Close the motor side of a robot's foot, and stop the joint there. Coordinates are forward/back and height from the joint's axis; depths count outward from mid-width.

The opening is round on top, radius 34 about a point 3.5 above the axis, with straight sides down to the turntable at -47.5. Its two lower corners are filled from 17.5 outward, up to -36. A servo plate lies inside it with its face at 36; the housing ends at 39. Screw heads stand on the plate: Ø5.7 x 1.65 at (±26.5, ±9), Ø4.7 x 1.4 at (±13.5, -12) and (±13.5, -41). M3 threads are free at (±26.5, 0). A Ø31 hub turns through the middle.

The link's lug, 5 wide at radius 31.5 to 35.5, starts at depth 40.5 and points up. It is rooted in the link's round wall, which starts at the same depth and has an inside radius of 34.5. It must stop 64° to each side, against the motor's full 7.2 N m and the leaning column's weight, up to 3.7 N m more. One per robot, 100 robots a year.

The lid fills the 3 mm between servo plate and the housing's outer face, with 0.3 play all round its edge. The bottom, too, ends 0.3 above the turntable, at -47.2: down at -47.5 it would have no play, and a lid printed slightly large would hold the foot off its seat. It is printed in PA12 powder, because pockets inside and ribs outside would otherwise need milling from both faces.

Pockets 1.9 deep clear the highest screw head by 0.25 and leave 1.1 of skin. The Ø33 hole gives the hub 1 mm all round. Two countersunk M3 screws go through lid and plate together.

The stops take the whole motor torque and the column's weight: (7.2 + 3.7) / 0.032 = 341 N. Each is an arc rib 3 thick, 30° long and 8 high, so that it overlaps the lug by 6.5. The lug pushes along the arc, where the rib is about 17 long; bending at its root is 341 x 4.75 / (3 x 17² / 6), about 11 MPa. The ribs begin 68.5° from upright, which with half the lug's width gives the 64°.

The part in build123d (millimetres):

```python
"""Foot lid."""

import math
from collections import namedtuple
from build123d import *

WALL = 2.5
FIT = 0.3  # play on each side of printed and laser-cut pieces
SHEET = 2  # thickness of the servo plate
CLEAR = {2: 2.4, 2.5: 2.9, 3: 3.4}  # clearance holes
SINK = {2: 4.5, 2.5: 5.6, 3: 6.72}  # ISO 10642 heads
J2_Z = 83
SWING = {"J1": 150, "J2": 60, "J3": 90, "J4": 90, "J5": 45, "J6": 60}  # to each side of upright
Servo = namedtuple("Servo", "width nose tail thick horn_d horn_h horn_pcd horn_m hole_x hole_ys hole_m socket face")
LARGE = Servo(33.5, 13.75, 44.75, 44, 26, 4.5, 22, 2.5, 13.5, (12, 41), 2.5, 24, 34)  # J2 to J4
DISC_TOP = 35.5
STOP_W = 5
STOP_BEYOND = 4
BLOCK_R = 36.5
BLOCK_HALF = 39
CHEEK = 3
LID_Z = BLOCK_HALF - CHEEK
FOOT_RISE, FOOT_DROP = 3.5, J2_Z - DISC_TOP
FOOT_TAB = (17.5, 11.5)
LUG_X = 26.5
LUG_Y = 9
LUG_EDGE = 4
STOP_RIB_RS, STOP_RIB_ANGLE, STOP_RIB_H, STOP_LUG_R = (31.3, 33.7), 15, 8, 31.5  # stops of the pitch joints
LID_RIB_RS, LID_RIB_ANGLE = (30.5, 33.5), 30  # the drive side's stops take the servo's whole torque
UP = (Align.CENTER, Align.CENTER, Align.MIN)


def grid_of(width, height, x=0, y=0):
    return [(x + a * width / 2, y + b * height / 2) for a in (-1, 1) for b in (-1, 1)]


def at_height(z, points):
    return [(x, y, z) for x, y in points]


def sector(inside, outside, start, angle):
    with BuildSketch() as piece:
        with BuildLine():
            inner, outer = CenterArc((0, 0), inside, start, angle), CenterArc((0, 0), outside, start, angle)
            Line(inner @ 0, outer @ 0)
            Line(inner @ 1, outer @ 1)
        make_face()
    return piece.sketch


def servo_holes(servo):
    return [(s * servo.hole_x, y) for y in servo.hole_ys for s in (-1, 1)]


Station = namedtuple("Station", "joint servo axis place")


def station(joint, servo, y, turn, skew=0):
    return Station(joint, servo, Pos(0, y) * Rot(0, 0, turn), Pos(0, y) * Rot(0, 0, turn + skew))


FOOT_STATIONS = [station("J2", LARGE, 0, 180)]
PLATE_SCREWS, LID_SCREWS = grid_of(2 * LUG_X, 2 * LUG_Y), [(-LUG_X, 0), (LUG_X, 0)]


def foot_outline(inset=0.0):
    with BuildSketch() as outline:
        with Locations((0, FOOT_RISE)):
            Circle(BLOCK_R - inset)
            Rectangle(2 * (BLOCK_R - inset), FOOT_RISE + FOOT_DROP, align=(Align.CENTER, Align.MAX))
    return outline.sketch


def foot_opening(inset=0.0):
    """The foot's open side: two corner tabs stay for the screws into the disc."""
    with BuildSketch() as outline:
        add(foot_outline(WALL + inset))
        with Locations(*[(s * BLOCK_R, -FOOT_DROP) for s in (-1, 1)]):
            Rectangle(2 * (BLOCK_R - FOOT_TAB[0] + inset), 2 * (FOOT_TAB[1] + inset), mode=Mode.SUBTRACT)
        with Locations((0, inset - FOOT_DROP)):  # play to the turntable
            Rectangle(2 * BLOCK_R, FOOT_DROP, align=(Align.CENTER, Align.MAX), mode=Mode.SUBTRACT)
    return outline.sketch


def stop_ribs(stations, radii=STOP_RIB_RS, angle=STOP_RIB_ANGLE):
    """Two ribs for each joint; the link's lug runs between them."""
    with BuildSketch() as ribs:
        for joint, _, axis, _ in stations:
            turn = SWING[joint] + STOP_BEYOND + math.degrees(math.asin(STOP_W / 2 / STOP_LUG_R))
            for start in (turn, -turn - angle):
                add(axis * sector(*radii, start - 90, angle))
    return ribs.sketch


def hub_cup(servo):
    """Inside radius of a drive hub: room for the heads of the horn screws."""
    return servo.horn_pcd / 2 + 2.5


outline = foot_opening(FIT)
stations = FOOT_STATIONS

with BuildPart() as cover:
    extrude(Pos(0, 0, LID_Z) * outline, CHEEK)
    extrude(Pos(0, 0, BLOCK_HALF) * stop_ribs(stations, LID_RIB_RS, LID_RIB_ANGLE), STOP_RIB_H, dir=(0, 0, 1))
    for _, servo, _, place in stations:
        seat = servo.face + SHEET
        with Locations(place):
            if seat < LID_Z:
                with Locations(*at_height(seat, LID_SCREWS)):
                    Cylinder(LUG_EDGE, LID_Z - seat, align=UP)
            else:  # pockets for screw heads
                with Locations(*at_height(LID_Z, PLATE_SCREWS + servo_holes(servo))):
                    Cylinder(3.1, 1.9, align=UP, mode=Mode.SUBTRACT)
            Hole(hub_cup(servo) + 3)
            with Locations(*at_height(BLOCK_HALF, LID_SCREWS)):
                CounterSinkHole(CLEAR[3] / 2, SINK[3] / 2, counter_sink_angle=90)

result = cover.part
```
